We need the lid over a servo's gears. It also holds the upper ends of three shafts, so it is a structural part. Datum: body centre at the seam with the aluminium gear case, x toward the output, z up, mm.

The gear case is 62.6 × 30 outside. Its well is eight-sided, 59.6 × 26.4 with corners cut 7.4 and rounded to R3.5, and free along its walls to 1.2 below the seam. M2.5 threads lie at ±28, ±11.7. Two brass bushes, Ø7.05 × 3.5, sit at x 2.3 and −10.9 with their lower faces at z 1.1; gears turn right below them, one wheel, Ø20.6 at x 2.3, reaching up to z 1.0. A 16 × 4 ball bearing sits at x 17.9, z 2.3 to 6.3, and its 8 mm shaft passes out through the lid. The horn sweeps above z 9. A label, 15 × 20.4 × 0.2, goes on top.

At stall the bearing pushes sideways with 400 N and the busier bush with 350 N. The servo gets immersed. Volume is 3,000 a year.

Gear centres depend on this lid, so it is moulded in PBT-GF30, which doesn't swell when damp. Moulding alone won't hold the centres. The lip, bush seats and bearing seat get stock and are then milled from one zero.

The lip enters the well by 1.2 mm with 0.01 mm of play all round and passes the side loads into the aluminium. Ties 1 mm thick join the bosses to each other and to the walls, and run down the lip as gussets. The roof is mostly 1.5 mm thick, and the walls have 1° of draft.

The bearing seat is 15.96 mm, a press fit. The shoulder above it is bored 14.2 mm, so it touches only the outer ring. Over that, a 9.6 mm gland squeezes a 1 mm O-ring cord on the shaft by about 0.2 mm. At the seam, a groove 0.55 mm deep squeezes a 0.7 mm cord. The screws stand in corner pockets outside this ring, so their holes need no seal. A shallow recess takes the label.

The model, in build123d:

```python
"""Top cover."""

import math
from collections import namedtuple
from build123d import *

CASE_L, CASE_W, CASE_R = 62.6, 30, 3
CASE_H = 45.5
SCREW_X, SCREW_Y = 28, 11.7
COVER_HOLE = 2.7
SEAM = 0.6  # a squeezed gasket at each of the two joints below the gear case; there is none under this lid
ROOM_L, ROOM_W, ROOM_CORNER, ROOM_R = 59.6, 26.4, 7.4, 3.5  # the eight-sided room that spigots and lips follow
SPIGOT_H = 1.2
LEAD_IN = 0.3
DRAFT = 1
WALL = 1.5
BOTTOM_H, COVER_CHAMFER = 10.4, 1.5
POCKET_R = 2.9
INSIDE_R = 0.6
FINNED_Z, FINNED_H = BOTTOM_H + SEAM, 19.4
GEAR_CASE_Z, GEAR_CASE_H = FINNED_Z + FINNED_H + SEAM, 10.6
DECK_TOP = -0.7
BEARING_STEP = 1.4
TOP_Z = GEAR_CASE_Z + GEAR_CASE_H
TOP_H, TOP_POCKET_FLOOR = CASE_H - TOP_Z, 1.9
PLATFORM_W, PLATFORM_END, PLATFORM_R, PLATFORM_TOP, PLATFORM_EDGE = 24, -23, 2, 5.5, 0.4
BOSS_D, BOSS_TOP, BOSS_CHAMFER = 18.6, 8.4, 1.2
STEP_D, STEP_TOP, SHAFT_HOLE = 10.8, 8.6, 8.4
LABEL_X, LABEL_L, LABEL_W, LABEL_R, LABEL_T, LABEL_PLAY = -13.6, 15, 20.4, 1.4, 0.2, 0.2
RIB_START, RIB_W, RIB_PITCH, RIB_H = -4.7, 2, 3, 0.2
RIB_LENGTHS = (10, 12.5, 10, 7, 8)
LIP_PLAY, LIP_INSET = 0.01, 1.2  # the lip takes the gears' side load; it is cut from one zero with the three seats
RING_LAND = 0.15
RING_GROOVE_W = 0.9
RING_GROOVE_H = 0.55
BUSH_BOSS_D, TIE_T, GUSSET_L = 9.6, 1, 1.2
GLAND_D = 9.6
GLAND_H = 1.25
Gear = namedtuple("Gear", "module teeth shift")
FIRST_PINION = Gear(0.4, 14, 0.4)
SECOND_PINION, THIRD_WHEEL = Gear(0.6, 11, 0.35), Gear(0.6, 33, -0.35)
THIRD_PINION, OUTPUT_WHEEL = Gear(0.8, 11, 0.35), Gear(0.8, 28, -0.35)
Pinion = namedtuple("Pinion", "gear face stub stub_d minor_d press closure")
PINION_1 = Pinion(FIRST_PINION, 2.4, 1.6, 5.9, 5.2, 0.02, 0.02)  # its wheel is captive between shoulder and shim
PINION_3 = Pinion(THIRD_PINION, 5, 2.8, 9.5, 8.1, 0.02, 0.01)  # its wheel is captive between shoulder and cover
EDGE = 0.15
SHIM_T = 0.2
SHIM_PLAY, END_PLAY = 0.05, 0.15  # over the first gear, and under the bush
BUSH_D = 7
BUSH_L = 3.5
BUSH_PROUD = 0.2
OUTPUT_X = 17.9
BEARING_PITCH = 11.5
BEARING_D = 16
BEARING_W = 4
COVER_SEAT = BEARING_D - 0.04
OUTER_SHOULDER = 14.2


def centres(pinion, wheel):
    return pinion.module * (pinion.teeth + wheel.teeth) / 2


CENTRE_X = OUTPUT_X - centres(THIRD_PINION, OUTPUT_WHEEL)
TOWER_X = CENTRE_X - centres(SECOND_PINION, THIRD_WHEEL)
DECK_Z = GEAR_CASE_Z + DECK_TOP
PINION_1_Z = DECK_Z + SHIM_T
PINION_3_Z = PINION_1_Z + PINION_1.stub + PINION_1.face + SHIM_PLAY + SHIM_T
BUSH_Z = PINION_3_Z + PINION_3.face + PINION_3.stub + END_PLAY
OUTPUT_Z = GEAR_CASE_Z + BEARING_STEP
UPPER_BEARING_Z = OUTPUT_Z + BEARING_PITCH
GLAND_Z = UPPER_BEARING_Z + BEARING_W + EDGE
CORNERS = [(sx * SCREW_X, sy * SCREW_Y) for sx in (-1, 1) for sy in (-1, 1)]
GEAR_PINS = [(CENTRE_X, 0), (TOWER_X, 0)]
ON_BASE = (Align.CENTER, Align.CENTER, Align.MIN)


def level(z):
    return Plane.XY.offset(z)


def rims(part, z):
    """The edges of a part that lie flat at that height."""
    return [e for e in part.edges() if abs(e.bounding_box().min.Z - z) + abs(e.bounding_box().max.Z - z) < 1e-4]


def round_rims(part, z, *diameters):
    return [e for e in rims(part, z) if e.geom_type == GeomType.CIRCLE and any(abs(2 * e.radius - d) < 1e-4 for d in diameters)]


def case_outline(inset=0):
    with BuildSketch() as outline:
        RectangleRounded(CASE_L - 2 * inset, CASE_W - 2 * inset, CASE_R - inset)
    return outline.sketch


def room(inset=0):
    """The room inside the case, its corners cut off for the screws."""
    with BuildSketch() as outline:
        Rectangle(ROOM_L - 2 * inset, ROOM_W - 2 * inset)
        chamfer(outline.vertices(), ROOM_CORNER - inset * (2 - math.sqrt(2)))
        fillet(outline.vertices(), ROOM_R - inset)
    return outline.sketch


def corner_pockets(grow=0):
    """Four notches for the screw heads, open toward the corners."""
    with BuildSketch() as pockets:
        with Locations([(x + math.copysign(POCKET_R, x), y + math.copysign(POCKET_R, y)) for x, y in CORNERS]):
            RectangleRounded(4 * POCKET_R + 2 * grow, 4 * POCKET_R + 2 * grow, POCKET_R + grow)
    return pockets.sketch


def platform_outline(inset=0):
    half, end = PLATFORM_W / 2 - inset, PLATFORM_END + inset
    with BuildSketch() as outline:
        with BuildLine():
            Polyline((OUTPUT_X, half), (end, half), (end, -half), (OUTPUT_X, -half))
            ThreePointArc((OUTPUT_X, -half), (OUTPUT_X + half, 0), (OUTPUT_X, half))
        make_face()
        fillet(outline.vertices().group_by(Axis.X)[0], max(PLATFORM_R - inset, 1))
    return outline.sketch


ceiling, high_ceiling = TOP_H - WALL, PLATFORM_TOP - WALL
bush, bearing, gland = BUSH_Z - TOP_Z, UPPER_BEARING_Z - TOP_Z, GLAND_Z - TOP_Z
with BuildPart() as cover:
    extrude(case_outline(), TOP_H, taper=DRAFT)
    chamfer(rims(cover, TOP_H), COVER_CHAMFER)
    extrude(level(TOP_POCKET_FLOOR) * corner_pockets(), TOP_H, taper=-DRAFT, mode=Mode.SUBTRACT)
    extrude(level(ceiling) * platform_outline(), PLATFORM_TOP - ceiling, taper=DRAFT)
    fillet(rims(cover, PLATFORM_TOP), PLATFORM_EDGE)
    with Locations((OUTPUT_X, 0, PLATFORM_TOP)):
        Cylinder(BOSS_D / 2, BOSS_TOP - PLATFORM_TOP, align=ON_BASE)
        chamfer(rims(cover, BOSS_TOP), BOSS_CHAMFER)
        Cylinder(STEP_D / 2, STEP_TOP - PLATFORM_TOP, align=ON_BASE)
    with BuildSketch(level(PLATFORM_TOP)):
        for k, length in enumerate(RIB_LENGTHS):
            with Locations((RIB_START, (k - len(RIB_LENGTHS) // 2) * RIB_PITCH)):
                Rectangle(length, RIB_W, align=(Align.MIN, Align.CENTER))
    extrude(amount=RIB_H)
    with BuildSketch(level(PLATFORM_TOP)):
        with Locations((LABEL_X, 0)):
            RectangleRounded(LABEL_L + 2 * LABEL_PLAY, LABEL_W + 2 * LABEL_PLAY, LABEL_R + LABEL_PLAY)
    extrude(amount=-LABEL_T, mode=Mode.SUBTRACT)
    # locating lip
    extrude(room(LIP_PLAY), -SPIGOT_H)
    chamfer(rims(cover, -SPIGOT_H), LEAD_IN)
    # hollow
    with BuildPart(mode=Mode.SUBTRACT) as hollow:
        extrude(level(-SPIGOT_H) * room(LIP_INSET), SPIGOT_H + ceiling, taper=DRAFT)
        fillet(rims(hollow, ceiling), INSIDE_R)
        extrude(platform_outline(WALL), high_ceiling, taper=DRAFT)
        fillet(rims(hollow, high_ceiling), INSIDE_R)
        # bosses of the bushes and the bearing, tied to each other and to the walls
        with BuildSketch(level(bush + BUSH_PROUD)):
            with Locations(GEAR_PINS):
                Circle(BUSH_BOSS_D / 2)
                Rectangle(TIE_T, CASE_W)
            with Locations((TOWER_X, 0)):
                Rectangle(OUTPUT_X - TOWER_X, TIE_T, align=(Align.MIN, Align.CENTER))
        extrude(amount=PLATFORM_TOP, mode=Mode.SUBTRACT)
        with Locations((OUTPUT_X, 0, bearing)):
            Cylinder(BOSS_D / 2, PLATFORM_TOP, align=ON_BASE, mode=Mode.SUBTRACT)
            Box(TIE_T, CASE_W, PLATFORM_TOP, align=ON_BASE, mode=Mode.SUBTRACT)
        # the ties run down the lip as gussets
        with Locations([(x, side * (ROOM_W / 2 - LIP_INSET), -SPIGOT_H) for x in (TOWER_X, CENTRE_X, OUTPUT_X) for side in (-1, 1)]):
            Box(TIE_T, 2 * GUSSET_L, SPIGOT_H + ceiling, align=ON_BASE, mode=Mode.SUBTRACT)
    # groove of the cover ring
    with BuildSketch():
        add(room(-RING_LAND - RING_GROOVE_W))
        add(room(-RING_LAND), mode=Mode.SUBTRACT)
    extrude(amount=RING_GROOVE_H, mode=Mode.SUBTRACT)
    # seats
    with Locations([(x, y, bush) for x, y in GEAR_PINS]):
        Cylinder(BUSH_D / 2, BUSH_L, align=ON_BASE, mode=Mode.SUBTRACT)
    with Locations((OUTPUT_X, 0)):
        for d, top in ((BOSS_D, bearing), (COVER_SEAT, bearing + BEARING_W), (OUTER_SHOULDER, gland), (GLAND_D, gland + GLAND_H), (SHAFT_HOLE, STEP_TOP)):
            Cylinder(d / 2, top, align=ON_BASE, mode=Mode.SUBTRACT)
    with Locations(CORNERS):
        Hole(COVER_HOLE / 2)
    chamfer(round_rims(cover, bush + BUSH_PROUD, BUSH_D) + round_rims(cover, bearing, COVER_SEAT), LEAD_IN)

result = cover.part
```
